- Four of these on top of a beam guide a 13 kg LED cabinet into place as two people lower it, then keep it from shifting.
- The cabinet's holes take a pin 14 mm across and 14 high.
- Each pin sits in an M8 hole tapped through a 12 mm aluminium wall. Nothing may show below the wall, and the pin must seat square on its top face.
- The cabinet may arrive 3 mm off in any direction.
- The cabinet's weight rests on the beam's face, not on the pins.
- Crews replace damaged pins on site with an ordinary spanner.
- Rain, grit and frequent knocks; 4,000 a year.

A round part with a thread, needed by the thousand, is a turning job. Stainless 303 cuts freely and doesn't rely on a coating that cabinets would scrape off.

The lower 6.5 mm is a plain 14 mm land that locates the cabinet. Above it the pin tapers to 6.5 at the tip, which gathers in an error of up to 3.75 mm a side, more than the 3 asked for. The tip's edge is rounded to 1 mm.

The M8 tail is 12 long, so it ends flush with the underside of the wall. Under the shoulder the thread runs out into a 2.5 mm relief, 6.2 across, so that the shoulder pulls down flat. Two flats, 11 mm apart, start 6 mm above the face. A spanner fits there, and nearly all of the land below stays round.

The model, in CadQuery:

```python
"""Locating pin."""

import cadquery as cq

SIDES = (-1, 1)
EDGE = 1
PIN_D, PIN_H, PIN_LAND, PIN_TIP, PIN_TIP_R = 14, 14, 6.5, 6.5, 1
PIN_FLATS, PIN_FLATS_Z = 11, 6
PIN_THREAD, PIN_TAIL, PIN_RELIEF, PIN_RELIEF_W = 8, 12, 6.2, 2.5  # M8 tail

tail, relief = PIN_THREAD / 2, PIN_RELIEF / 2
pin = (
    cq.Workplane("XZ")
    .polyline([
        (0, -PIN_TAIL), (tail - EDGE, -PIN_TAIL), (tail, EDGE - PIN_TAIL), (tail, -PIN_RELIEF_W), (relief, -PIN_RELIEF_W), (relief, 0),
        (PIN_D / 2, 0), (PIN_D / 2, PIN_LAND), (PIN_TIP / 2, PIN_H), (0, PIN_H)])
    .close()
    .revolve(360, (0, 0, 0), (0, 1, 0))
    .faces(">Z").edges().fillet(PIN_TIP_R)
)
flats = (
    cq.Workplane("XY", origin=(0, 0, PIN_FLATS_Z))
    .pushPoints([(s * (PIN_FLATS + PIN_D) / 2, 0) for s in SIDES])
    .rect(PIN_D, PIN_D)
    .extrude(PIN_H - PIN_FLATS_Z)
)

result = pin.cut(flats)
```
